Close the underside of a toy drone's hollow rear arm, so that the motor leads stay hidden. Datum: the arm's hinge axis; x runs out along the arm, z 0 is the top of its root, in mm.
- The arm is 10.6 wide with 1 mm walls, a 12.6 hub and a 21.6 motor cup centred on (83, −5.5). The underside of the cup's floor is at z −2.2.
- Its lower edge is at z −6.8 as far as x 27, −9 from x 31.5, and −9.8 under the cup.
- Bosses for 1.4 × 4 screws stand at (15, −4.6), (42, −5.5) and (65, −5.5), with feet at z −4.5, −3.9 and −3.9.
- A fixed 4 mm pin rises on the hinge axis and steadies the arm.
- A blade guard hooks in at x 70.4. Its hook is 4 wide and 1.4 thick, growing to 1.8 at the cover, with a 1 mm toe pointing to the hinge at z −3.9. It must tip to come free.
- The motor runs hot.
- 100,000 a year.

The plate follows the arm's stepped underside and lies flush inside its walls with 0.12 to 0.18 mm of clearance. It is 1.1 mm thick, injection moulded in ABS.

The screw bosses stand well above the plate, so the cover rises to meet them in three wells 3 mm wide. The screw heads sink into these and nothing sticks out below.

A 4.3 mm hole at the hinge turns on the fixed pin. Near the motor a slot 4.5 mm wide and 3.1 mm long lets the guard's hook in, with room for it to tip. The hook's toe rests on a 1.3 mm wall beside the slot. A rib runs back from that wall toward the last screw, so a knock on the guard goes into the screw and doesn't bend the plate.

Three slots, 8 × 1.3 mm, under the motor let its heat out.

Past the hook's slot the plate hangs on two strips 1.85 mm wide. On these alone, a thumb's 10 N under the motor bends them at 10 × 12.75 / 0.75 = 170 MPa, and ABS yields at about 40. So a ring stands up from the plate to the cup's floor at z −2.2 and carries the push into it. It is 19.2 mm across and 1.1 mm thick, and open below x 79 for the leads. Inside it the plate spans 17 mm, with 8.5 mm of width left beside the heat slots, and bends at 10 × 17 / 4 / 1.71 = 25 MPa.

The model, in FreeCAD:

```python
"""Rear arm cover A."""

import math
import FreeCAD as App
import Part
from FreeCAD import Vector

WALL = 1.0
DRAFT = 0.7
SMALL_CLEAR = 1.7
ARM_LENGTH = 83
ARM_CRANK = 5.5
ARM_WIDTH = 10.6
CRANK_END = 22
ROOT_BOTTOM = -6.8
ARM_BOTTOM = -9
BOTTOM_STEP, BOTTOM_RAMP = 27, 4.5
HUB_D = 12.6
CUP_D = 21.6
CUP_BOTTOM = -9.8
CUP_FLOOR = 1.2
MOTOR_SEAT = -1
COVER_SCREWS = [(15, -4.6), (42, -ARM_CRANK), (65, -ARM_CRANK)]
PIVOT_PIN = 4
HOOK_X, HOOK_T, HOOK_WIDTH, HOOK_H, HOOK_TOE = -12.6, 1.4, 4, 5.8, 1.0  # the hook inside the arm


def polar(radius, angle):
    return radius * math.cos(math.radians(angle)), radius * math.sin(math.radians(angle))


def lean(height, draft=DRAFT):
    return abs(height) * math.tan(math.radians(draft))


def block(x0, x1, y0, y1, start, end, draft):
    """A block that narrows toward its end."""
    wires = []
    for z, d in ((start, 0), (end, lean(end - start, draft))):
        corners = [Vector(x0 + d, y0 + d, z), Vector(x1 - d, y0 + d, z), Vector(x1 - d, y1 - d, z), Vector(x0 + d, y1 - d, z)]
        wires.append(Part.makePolygon(corners + corners[:1]))
    return Part.makeLoft(wires, True, True)


def post(at, d, start, end, draft=0):
    """A round pin or hole of diameter d at its start."""
    end_d = d - 2 * lean(end - start, draft)
    (low, low_d), (high, high_d) = sorted([(start, d), (end, end_d)])
    base = Vector(at[0], at[1], low)
    if draft:
        shape = Part.makeCone(low_d / 2, high_d / 2, high - low, base)
    else:
        shape = Part.makeCylinder(d / 2, high - low, base)
    # The seam faces the hinge, where the hub's flat and the ring's opening remove it
    return shape.rotated(base, Vector(0, 0, 1), 180)


MOTOR_AT = (ARM_LENGTH, -ARM_CRANK)
CRANK_TURN = 2 * math.degrees(math.atan2(ARM_CRANK, CRANK_END))
CRANK_RADIUS = CRANK_END / math.sin(math.radians(CRANK_TURN))


def arm_plan(depth, z):
    """The cranked beam from the hinge to the motor, seen from above."""
    half, turn, radius = ARM_WIDTH / 2 - depth, CRANK_TURN, CRANK_RADIUS
    sides = []
    for r in (radius + half, radius - half):
        arc = [Vector(CRANK_END, radius - ARM_CRANK, z) + Vector(*polar(r, -90 - a), 0) for a in (turn, turn / 2, 0)]
        sides.append((arc, Vector(ARM_LENGTH, arc[2].y, z)))
    (arc_a, end_a), (arc_b, end_b) = sides
    return Part.Face(Part.Wire([
        Part.Arc(*arc_a).toShape(),
        Part.makeLine(arc_a[2], end_a),
        Part.makeLine(end_a, end_b),
        Part.makeLine(end_b, arc_b[2]),
        Part.Arc(*arc_b[::-1]).toShape(),
        Part.makeLine(arc_b[0], arc_a[0]),
    ]))


def underside(rise=0):
    """The line of the arm's stepped underside."""
    cup = ARM_LENGTH - CUP_D / 2
    line = [(-40, ROOT_BOTTOM), (BOTTOM_STEP, ROOT_BOTTOM), (BOTTOM_STEP + BOTTOM_RAMP, ARM_BOTTOM), (cup - 1, ARM_BOTTOM), (cup + 1, CUP_BOTTOM), (130, CUP_BOTTOM)]
    return [Vector(x - 0.2 * rise, -50, z + rise) for x, z in line]


def cover_seat(x):
    """Height of the cover's underside."""
    return ROOT_BOTTOM if x < BOTTOM_STEP else ARM_BOTTOM


def screw_seat(x):
    """Height of the face that a cover screw's head bears on."""
    return -5.5 if x < BOTTOM_STEP else -4.9


COVER_T, COVER_WELL = 1.1, 3.0


def arm_cover():
    """The plate that closes the channel from below."""
    gap = WALL + 0.2
    bottom, height = CUP_BOTTOM - 1, 8
    cover = arm_plan(gap, bottom).extrude(Vector(0, 0, height))
    cover = cover.fuse(post((0, 0), HUB_D - 2 * gap + 0.1, bottom, bottom + height))
    cover = cover.fuse(post(MOTOR_AT, CUP_D - 2 * gap + 0.1, bottom, bottom + height))
    # A flat that keeps the gate's stub clear of the hub
    flat = gap + 0.45
    cover = cover.cut(Part.makeBox(2 * flat, HUB_D, height + 2, Vector(-HUB_D / 2 - flat, -HUB_D / 2, bottom - 1)))
    lower, upper = underside(), underside(COVER_T)
    band = Part.Face(Part.makePolygon(lower + upper[::-1] + lower[:1])).extrude(Vector(0, 100, 0))
    cover = cover.common(band).removeSplitter()
    for x, y in COVER_SCREWS:
        floor, seat = cover_seat(x), screw_seat(x)
        cover = cover.fuse(post((x, y), COVER_WELL + 2.2, floor + 0.5, seat + WALL, DRAFT))
        cover = cover.cut(post((x, y), COVER_WELL + 0.05, floor, seat, DRAFT))
        cover = cover.cut(post((x, y), SMALL_CLEAR, floor, seat + WALL))
    # The slot for the guard's hook, and the wall that its toe lies on
    x, y = MOTOR_AT
    face = x + HOOK_X - 0.15
    cover = cover.fuse(block(face - 1.3, face + 0.1, y - HOOK_WIDTH / 2, y + HOOK_WIDTH / 2, ARM_BOTTOM + 0.5, CUP_BOTTOM + HOOK_H, 0.6))
    cover = cover.fuse(block(COVER_SCREWS[2][0] + COVER_WELL / 2 + 0.6, face - 0.5, y - 0.6, y + 0.6, ARM_BOTTOM + 0.5, screw_seat(x), 0.6))
    cover = cover.cut(Part.makeBox(HOOK_T + HOOK_TOE + 0.7, HOOK_WIDTH + 0.5, -CUP_BOTTOM, Vector(face, y - HOOK_WIDTH / 2 - 0.25, CUP_BOTTOM)))
    return cover.removeSplitter()


def cooling_slot(x, y, length, width):
    """A slot along y through the plate under the motor."""
    r, h, z = width / 2, (length - width) / 2, CUP_BOTTOM
    a, b = Vector(x - r, y - h, z), Vector(x + r, y - h, z)
    c, d = Vector(x + r, y + h, z), Vector(x - r, y + h, z)
    wire = Part.Wire([
        Part.Arc(a, Vector(x, y - h - r, z), b).toShape(),
        Part.makeLine(b, c),
        Part.Arc(c, Vector(x, y + h + r, z), d).toShape(),
        Part.makeLine(d, a),
    ])
    return Part.Face(wire).extrude(Vector(0, 0, COVER_T))


def make_rear_arm_cover_a():
    cover = arm_cover()
    cover = cover.cut(post((0, 0), PIVOT_PIN + 0.3, ROOT_BOTTOM, ROOT_BOTTOM + COVER_T))
    # A ring that stands on the motor's floor keeps the plate from being pushed in; it is open toward the hinge for the leads
    x, y = MOTOR_AT
    ring, foot, top = CUP_D - 2 * WALL - 0.35, CUP_BOTTOM + COVER_T, MOTOR_SEAT - CUP_FLOOR
    wall = post(MOTOR_AT, ring, foot - 0.5, top, DRAFT).cut(post(MOTOR_AT, ring - 2.2, top, foot, DRAFT))
    wall = wall.cut(block(x - 15, x - 4, y - 12, y + 12, 0, foot - 0.6, 1))
    cover = cover.fuse(wall).removeSplitter()
    # Cooling slots under the motor
    for dx in (-3, 0, 3):
        cover = cover.cut(cooling_slot(x + dx, y, 8, 1.3))
    return cover.removeSplitter()


result = make_rear_arm_cover_a()
Part.show(result)
```
